- Upright wall under the deck of a guided vehicle, near each corner. It carries part of a castor's load into the main girder.
- Heights are from the floor, distances from the vehicle's centre plane.
- Girder: outer face at 345 mm, from 38 to 178 mm high, with its corners rounded to 10 mm. Deck: underside at 178 mm.
- Castor: swivel at 595 mm out and 177 mm from this wall; its wheels trail 45 mm in any direction and carry 13.5 kN. A second wall, 360 mm away, shares the load.
- Corner cover: a 4 mm skin whose inner face is at 736 mm, with 6.6 mm holes at heights of 60 and 160 mm in the wall's plane.
- Scanner bracket: 25 mm thick, against the wall's inward face, with 5.5 mm holes at 692 mm, 88 and 120 mm high. Its cable passes at 724 mm, 104 mm high.
- Used on both flanks, indoors; 120 a year.

The wall is a short cantilever from the girder. At worst the wheels trail outward and towards it. It then takes 60% of the castor's 13.5 kN, 8.1 kN, at 282 mm from the girder: 2.3 kN m. A 10 mm plate that fills the full 140 mm between the girder's lower edge and the deck sees 70 MPa, even without help from the deck. The girder's rounded corners leave 120 mm of flat face to weld to; with a throat of 5 mm on each side, the welds there see 95 MPa. S355 leaves ample room for shocks, and it welds directly to girder and deck.

The outline is a plain rectangle of 391 × 140 mm, cut by laser. The cover's two M6 threads go into the outer edge, where 10 mm of plate leaves 2 mm on each side of the thread. The bracket's M5 holes are tapped right through. Turned half round, the same piece therefore serves the other flank, and one drill jig does for all. An 11 mm hole passes the scanner's cable.

CAD program (FreeCAD, mm):

```python
"""Wing wall."""

import math
import FreeCAD as App
import Part
from FreeCAD import Vector

GIRDER_Z = 38
SPINE_X = 345
WALL = 10
DECK_T, DECK_Z = 12, 190
UNDER_DECK = DECK_Z - DECK_T
WING_X = 736
WING_Y = 1140
POD_T = 4
POD_Z = 110
SIDE_SCANNER_AT = (746, 104)
SCANNER_BRACKET_T = 25
SCANNER_WAY_X = -22
NX = Vector(-1, 0, 0)
NY = Vector(0, -1, 0)
PITCH = {3: 0.5, 4: 0.7, 5: 0.8, 6: 1, 8: 1.25, 10: 1.5, 12: 1.75, 16: 2, 20: 2.5}


def pm(size, about=0):
    """Two places, evenly to both sides."""
    return about - size, about + size


def rods(points, way, d, length):
    return [Part.makeCylinder(d / 2, length, p, way) for p in points]


def tap(points, way, d, length):
    """Blind tapped holes for that length of screw, with the tap drill's run-out."""
    pitch = PITCH[d]
    depth = math.ceil(length + 1.6 * pitch)
    drill = round(d - pitch + 0.01, 1)
    return rods(points, way, d, depth) + rods(points, way, drill, depth + math.ceil(1.6 * pitch))


SCANNER_BRACKET = Vector(SIDE_SCANNER_AT[0], SCANNER_BRACKET_T - WING_Y, SIDE_SCANNER_AT[1])
POD_WALL_SCREWS = [Vector(WING_X, -WING_Y - WALL / 2, z) for z in pm(50, POD_Z)]
SCANNER_BRACKET_SCREWS = [SCANNER_BRACKET + Vector(-54, -SCANNER_BRACKET_T, z) for z in pm(16)]

wall = Part.makeBox(WING_X - SPINE_X, WALL, UNDER_DECK - GIRDER_Z, Vector(SPINE_X, -WING_Y - WALL, GIRDER_Z))
holes = tap(POD_WALL_SCREWS, NX, 6, 12 - POD_T)
holes += rods(SCANNER_BRACKET_SCREWS, NY, 5, WALL)
holes += rods([SCANNER_BRACKET + Vector(SCANNER_WAY_X, 0, 0)], NY, 11, SCANNER_BRACKET_T + WALL)
for hole in holes:
    wall = wall.cut(hole)

result = wall
Part.show(result)
```
